We need a sculpted front for a coater's 520 mm wide steel cabinet, framing screen and USB socket. Forty a year.

The deck is 295 mm high. The front leans back 23° from a nose 107 mm high and 338 mm before the chamber's axis; below it the chin recedes at 32°. Both bends have 20 mm radii. On the deck, keep clear of the chamber, radius 162 mm.

On the front, u runs right from the middle, v up from the nose:

- Screen at (-77, 95): bezel 190 x 138 x 5, its back 5 mm off the steel; body 178 x 126.
- USB socket at (89, 60): flange 26 x 31, its back 3 mm off the steel; body 23.5 mm; two M3 screws through to the steel at (±9.5, ∓12) from its centre.
- Tapping screws of 2.9 mm enter 7.5 mm from behind at (-203, 20), (-203, 180), (44, 20), (44, 180), (160, 20), (180, 180), through slots 3.8 mm wide and 5.8 mm long, pointing at the USB socket.

A free shape of this size at 40 a year can't pay for a steel injection mould, so I cast it in polyurethane. The mould opens square to the screen. The pockets flare outward, and the screw holes run the same way.

The back follows deck, front and chin, so the piece sits on all three. It is 462 mm wide and up to 16 mm thick on the front, and it thins to about 2 mm at both ends. On the deck it stops 30 mm short of the chamber.

The screen's dish has a 198 x 146 mm floor, 4 mm larger all round than the bezel. That floor is 5 mm thick and sets the bezel's height. A second scoop surrounds the USB socket, whose seat is 3 mm thick.

Polyurethane moves more than steel, so the USB socket's screws alone fix its place. The farthest tapping screw is 316 mm away. Over an assumed 30 K that makes 316 x 0.00009 x 30 = 0.9 mm, which its slot takes up. The 2.3 mm pilot holes are 9 mm deep and leave 6 to 7 mm in front.

The model, in CadQuery:

```python
"""Fascia."""

from math import cos, pi, radians, sin, tan
import cadquery as cq


def polar(r, angle, about=(0, 0)):
    return (about[0] + r * cos(radians(angle)), about[1] + r * sin(radians(angle)))


def pair_of(dx, dy, about=(0, 0)):
    return [(about[0] + i * dx / 2, about[1] + i * dy / 2) for i in (-1, 1)]


CLEAR = {2: 2.4, 3: 3.4, 4: 4.5, 5: 5.5, 6: 6.6, 8: 9}  # clearance holes
WIDTH = 520
WALL = 2
CORNER_R = 20
FLOOR_Z, DECK_Z, LEDGE_Z = 26, 295, 385
REAR_Y, LEDGE_Y, NOSE_Y, NOSE_Z = -308, -188, 338, 107
REAR_LEAN, FRONT_LEAN, CHIN_LEAN = 2, 23, 32
SIDE_X = WIDTH / 2
CREST_Y = REAR_Y + (LEDGE_Z - FLOOR_Z) * tan(radians(REAR_LEAN))
BROW_Y = NOSE_Y - (DECK_Z - NOSE_Z) * tan(radians(FRONT_LEAN))
CHIN_Y = NOSE_Y - (NOSE_Z - FLOOR_Z) * tan(radians(CHIN_LEAN))
BACK_PATH = [(REAR_Y, FLOOR_Z), (CREST_Y, LEDGE_Z), (LEDGE_Y, LEDGE_Z), (LEDGE_Y, DECK_Z - WALL)]
DECK_PATH = [(LEDGE_Y, DECK_Z), (BROW_Y, DECK_Z), (NOSE_Y, NOSE_Z), (CHIN_Y, FLOOR_Z)]
SIDE_OUTLINE = [BACK_PATH[0], *[(*p, CORNER_R) for p in BACK_PATH[1:3]], DECK_PATH[0], *[(*p, CORNER_R) for p in DECK_PATH[1:3]], DECK_PATH[3]]
FRONT = cq.Plane((0, NOSE_Y, NOSE_Z), (-1, 0, 0), (0, *polar(1, FRONT_LEAN)))
PILOT_D = 2.3  # for tapping screws of 2.9
FASCIA_ENDS = [
    [(-231, -231, 1.5, 2, 1.5, 12), (-229.5, -229.5, 3, 4.5, 3.5, 6), (-226, -226, 4.5, 6, 5, 2), (-220, -220, 5, 7, 6, 0)],
    [(220, 220, 5, 9, 7, 0), (226, 226, 4.5, 7, 5, 2), (229.5, 229.5, 3, 4.5, 3.5, 6), (231, 231, 1.5, 2, 1.5, 12)],
]
FASCIA_STEPS = [  # blends from one row to another; between them it runs straight
    (FASCIA_ENDS[0][-1], (-198, -198, 6, 16, 12, 0)),
    ((112, 138, 6, 16, 12, 0), (124, 150, 11, 16, 14, 0)),
    ((170, 203, 11, 16, 14, 0), (178, 213, 6, 13, 11, 0)),
]
FASCIA_REAR_Y, FASCIA_HEM, FASCIA_CHIN = 192, 3, 46
SCREEN_AT = (-77, 95)
SCREEN_BODY = (178, 126)
SCREEN_SEAT = 5
SCREEN_DISH = [(198, 146, 6, SCREEN_SEAT), (248, 192, 22, 16.4)]  # floor and brim: size, radius, height
SCOOP = [(61, 112, 141, 19, 12, 9), (46, 124, 153, 8, 22, 16.4)]  # left, right below, right above, foot, radius, height
SCOOP_TOP = 225
USB_AT, USB_SEAT, USB_POCKET, USB_HOLE, USB_SCREWS = (89, 60), 3, (30, 35), 24, (19, -24)  # D-size panel socket
FASCIA_SCREWS = [(-203, 20), (-203, 180), (44, 20), (44, 180), (160, 20), (180, 180)]


def outline(*corners):
    """A polygon of (x, y) corners; (x, y, r) is rounded."""
    points = [c[:2] for c in corners]
    sketch = cq.Sketch().polygon([*points, points[0]])
    for x, y, r in (c for c in corners if len(c) == 3):
        sketch = sketch.reset().vertices(cq.selectors.NearestToPointSelector((x, y, 0))).fillet(r)
    return sketch.reset()


def oblong(w, h, r, at):
    return cq.Sketch().rect(w, h).vertices().fillet(r).reset().moved(cq.Location(cq.Vector(*at)))


def recess(sections):
    """A loft through (sketch, height) sections over the front."""
    sketches = [sketch.moved(cq.Location(cq.Vector(0, 0, h))) for sketch, h in sections]
    return cq.Workplane(FRONT).placeSketch(*sketches).loft()


def bore(d, depth, at):
    return cq.Workplane(FRONT).pushPoints(at).circle(d / 2).extrude(depth)


def screen_opening():
    return oblong(SCREEN_BODY[0] + 1, SCREEN_BODY[1] + 1, 2, SCREEN_AT)


def eased(first, last, across):
    """The rows of a blend: so many sizes, which lie across it, change evenly, and the heights along an S."""
    shares = [(t, t - 0.12 * sin(2 * pi * t)) for t in (k / 6 for k in range(7))]
    return [[a + (b - a) * share[k >= across] for k, (a, b) in enumerate(zip(first, last))] for share in shares]


def fascia_section(at_nose, at_brow, on_deck, on_front, on_chin, drawn_in):
    """One row of the fascia: it lies on deck, front and chin, and closes inside the cabinet."""
    nose, up, out = cq.Vector(NOSE_Y, NOSE_Z), cq.Vector(*polar(1, 90 + FRONT_LEAN)), cq.Vector(*polar(1, FRONT_LEAN))
    down, under = cq.Vector(*polar(1, 270 - CHIN_LEAN)), cq.Vector(*polar(1, -CHIN_LEAN))
    face, hem, rear = nose + out * on_front, nose + down * (FASCIA_CHIN - drawn_in), FASCIA_REAR_Y + drawn_in
    brow = face + up * ((DECK_Z + on_deck - face.y) / up.y)
    tip = face + up * ((on_chin - on_front * out.dot(under)) / up.dot(under))
    corners = [cq.Vector(rear - 3, DECK_Z - 4), cq.Vector(rear + 2, DECK_Z + min(on_deck / 2, FASCIA_HEM)), brow, tip,
               hem + under * on_chin - down * (on_chin / 2), hem - under * 5, cq.Vector(rear, NOSE_Z)]
    points = [cq.Vector(-at_nose - (at_brow - at_nose) * (c.y - NOSE_Z) / (DECK_Z - NOSE_Z), c.x, c.y) for c in corners]
    edges = []
    last = points[0]
    for before, corner, after, blend in zip(points, points[1:], points[2:], (2, 12, 9, 3)):
        start, end = corner + (before - corner).normalized() * blend, corner + (after - corner).normalized() * blend
        edges += [cq.Edge.makeLine(last, start), cq.Edge.makeBezier([start, corner, end])]
        last = end
    closing = [last, *points[-2:], points[0]]
    edges += [cq.Edge.makeLine(a, b) for a, b in zip(closing, closing[1:])]
    return cq.Wire.assembleEdges(edges)


blends = [FASCIA_ENDS[0], *[eased(*step, 2) for step in FASCIA_STEPS], FASCIA_ENDS[1]]
straights = [(a[-1], b[0]) for a, b in zip(blends[1:], blends[2:])]

fascia = cq.Workplane()
for rows in blends + straights:
    fascia = fascia.union(cq.Solid.makeLoft([fascia_section(*row) for row in rows]))

cabinet = cq.Workplane("YZ", origin=(-SIDE_X, 0, 0)).placeSketch(outline(*SIDE_OUTLINE)).extrude(WIDTH)
screen_dish = recess([(oblong(w, v, r, SCREEN_AT), h) for w, v, r, h in eased(*SCREEN_DISH, 3)])
scoop = recess([
    (outline((left, foot, r * 0.6), (below, foot, r * 1.4), (above, SCOOP_TOP), (left, SCOOP_TOP)), h)
    for left, below, above, foot, r, h in eased(*SCOOP, 5)
])
usb_pocket = recess([
    (oblong(USB_POCKET[0] + h, USB_POCKET[1] + h, 3 + h / 2, USB_AT), USB_SEAT + h) for h in (0, 8)
])

fascia = (
    fascia.cut(cabinet)
    .cut(screen_dish)
    .cut(scoop)
    .cut(usb_pocket)
    .cut(cq.Workplane(FRONT).placeSketch(screen_opening()).extrude(SCREEN_SEAT))
    .cut(bore(USB_HOLE, USB_SEAT, [USB_AT]))
    .cut(bore(CLEAR[3], USB_SEAT, pair_of(*USB_SCREWS, USB_AT)))
    .cut(bore(PILOT_D, 9, FASCIA_SCREWS))
)

result = fascia
```
